The processor of a pipe crawler gives off 4 W inside a sealed drum, in pipes at up to 45 °C. This part leads that heat into the drum's aluminium end cap. Ten are needed a year.

Datum: the drum's axis, with z = 0 in its middle.
- The processor's shield faces −x at x −29.7. It measures 30 mm in y and 28 mm in z, centred at z 12.4.
- A soft pad of 20 × 26 mm (y by z), 3 W/mK, goes between; pressed, it is 1.6 mm thick.
- The cap's floor is at z −43. Inside the cap, up to z −34, the bore is 76 mm.
- Two M3 screws come up through that floor at x −33.3, y ±6.
- An M3 screw through the cap's wall, at y 0 and z −37, ends inside the bore at x −36.8.
- No more than 20 K may be lost between shield and cap.
- The screws must press the part against the pad as they draw it upright.

The way from the pad's middle to the cap is 55 mm. A 6061 bar of 20 × 5 mm conducts 167 W/mK, so 4 W costs 4 × 0.055 / (167 × 0.0001) = 13 K. The pad adds 4 K. The foot meets the cap on 102 mm², round the screw holes; dry, at about 1 cm²K/W, that joint would cost another 4 K, for 21 K in all, which is too much. So thermal paste goes under the foot: 0.05 mm of it, at 3 W/mK, costs 4 × 0.00005 / (3 × 0.000102) = 0.7 K, for 18 K in all. A stainless bar of this size would lose over ten times as much as the aluminium.

The cap's bore limits the section. The bar's back lies at x −36.3, and its corners at y ±10 are 37.7 mm from the axis, in a bore of 38 mm radius. It can hardly be wider or stand further out.

It rises 68.4 mm, to the pad's upper edge. At the bottom a foot 10 mm high is thickened to 6 mm, so that 1.5 mm of metal stands on each side of the M3 threads. The flat underside pulls the bar square to the floor, and so against the pad.

The outline is milled from plate in one setting; two tapped holes finish it. The cutter may leave its radius in the corner above the foot, where nothing bears.

The part in build123d (millimetres):

```python
"""Heat bridge."""

from build123d import *

PITCH = {2: 0.4, 2.5: 0.45, 3: 0.5, 4: 0.7, 5: 0.8, 6: 1, 8: 1, 16: 1, 20: 1}
DRUM_L = 92
END = DRUM_L / 2
FLOOR = END - 3
BENCH_X = (12.5, 20.5)
BOARD_T = 1.6
BOARD_Z = 12.4
STANDOFF_L = 25
PROCESSOR_GAP, SHIELD_SIZE = 10, (30, 28, 4)
GAP_PAD_SIZE = (20, 26)
GAP_PAD_SET = 1.6
BRIDGE_T, BRIDGE_FOOT = 5, (6, 10)  # the bridge leads the processor's heat from the pad into the cap
BRIDGE_BACK = BENCH_X[0] - STANDOFF_L - PROCESSOR_GAP - 2 * BOARD_T - SHIELD_SIZE[2] - GAP_PAD_SET - BRIDGE_T
BRIDGE_FEET = [(BRIDGE_BACK + BRIDGE_FOOT[0] / 2, y) for y in (-6, 6)]
DOWN = (Align.CENTER, Align.CENTER, Align.MAX)
FLIP = Rot(180, 0, 0)


def drilled(d, depth, lead_in=0):
    Cylinder(d / 2, depth, align=DOWN, mode=Mode.SUBTRACT)
    if lead_in:
        Cone(d / 2, d / 2 + lead_in, lead_in, align=DOWN, mode=Mode.SUBTRACT)


def tapped(d, depth):
    """A blind thread, with the tap drill three pitches deeper."""
    drilled(d, depth)
    drilled(d - PITCH[d], depth + 3 * PITCH[d])


width, height = GAP_PAD_SIZE
with BuildPart() as bridge:
    with BuildSketch(Plane.XZ):
        with Locations((BRIDGE_BACK, -FLOOR)):
            Rectangle(BRIDGE_T, FLOOR + BOARD_Z + height / 2, align=Align.MIN)
            Rectangle(*BRIDGE_FOOT, align=Align.MIN)
    extrude(amount=width / 2, both=True)
    with Locations(*[Pos(x, y, -FLOOR) * FLIP for x, y in BRIDGE_FEET]):
        tapped(3, 6)

result = bridge.part
```
